Job: join an upright drone leg to a horizontal skid. The piece is also the foot: on level ground the skid itself stays 1.5 mm clear.

Datum is the skid's axis, 9.5 mm above the floor.
- The skid is a tube of 16 mm outside diameter that passes right through and stays there for good.
- The leg is a tube of 15 mm outside diameter. It comes down square to the skid, and its end stops 11 mm above the skid's axis. It must come out again with a hex key, so that a bent leg can be changed.

A hard landing pushes the leg down with 216 N. When the aircraft is lifted, the skid hangs from the joint. Wet grass, grit, -10 to +40 °C. Four per aircraft, 800 a year.

Both tubes are round and cross at right angles, so the simplest body is a turned one on the leg's axis: a 20 mm bar of aluminium 6061-T6, 39.5 mm long, cross-drilled for the skid.

The leg's socket is bored 15.15 mm and 19 mm deep, which leaves a wall of 2.4 mm. Its floor lies 11 mm above the skid's axis, so 2.9 mm of solid metal is left between the tubes. The walls beside the skid, 30 mm² in all, pass 216 N to the floor at about 7 MPa.

The cross hole is 16.25 mm, to slide along the skid with room for glue. Below it 1.4 mm is left, and this flat end stands on the floor.

A tapped M3 hole, 22 mm above the skid's axis, takes a set screw against the leg. It only has to hold the skid's own weight when the aircraft is lifted. Black anodising guards against wet and grit.

The model, in FreeCAD:

```python
"""Skid tee."""

import FreeCAD as App
import Part
from FreeCAD import Vector

SKID_Z = 9.5
SKID_D = 16
LEG_D = 15
TEE_D, TEE_TOP, TEE_FLOOR, TEE_SCREW_Z, LEG_PLAY = 20, 30, 11, 22, 0.15
TEE_EYE = SKID_D + 0.25
TEE = ([(TEE_D, -SKID_Z, 0.5), (TEE_D, TEE_TOP, 1)],
       [(0, -SKID_Z), (0, TEE_FLOOR), (LEG_D + LEG_PLAY, TEE_FLOOR), (LEG_D + LEG_PLAY, TEE_TOP, 0.5)])


def turned(outside, inside):
    corners = outside + inside[::-1]
    points = []
    for i, (d, z, *size) in enumerate(corners):
        corner = Vector(d / 2, 0, z)
        if not size:
            points.append(corner)
            continue
        # a chamfered corner becomes a point on each of its two sides
        for near_d, near_z, *_ in (corners[i - 1], corners[(i + 1) % len(corners)]):
            side = Vector(near_d / 2, 0, near_z) - corner
            side.normalize()
            points.append(corner + side * size[0])
    section = Part.Face(Part.makePolygon(points + points[:1]))
    return section.revolve(Vector(0, 0, 0), Vector(0, 0, 1), 360)


tee = turned(*TEE)
tee = tee.cut(Part.makeCylinder(TEE_EYE / 2, 2 * TEE_D, Vector(0, -TEE_D, 0), Vector(0, 1, 0)))
tee = tee.cut(Part.makeCylinder(3 / 2, 8, Vector(TEE_D / 2 - 4, 0, TEE_SCREW_Z), Vector(1, 0, 0)))

result = tee
Part.show(result)
```
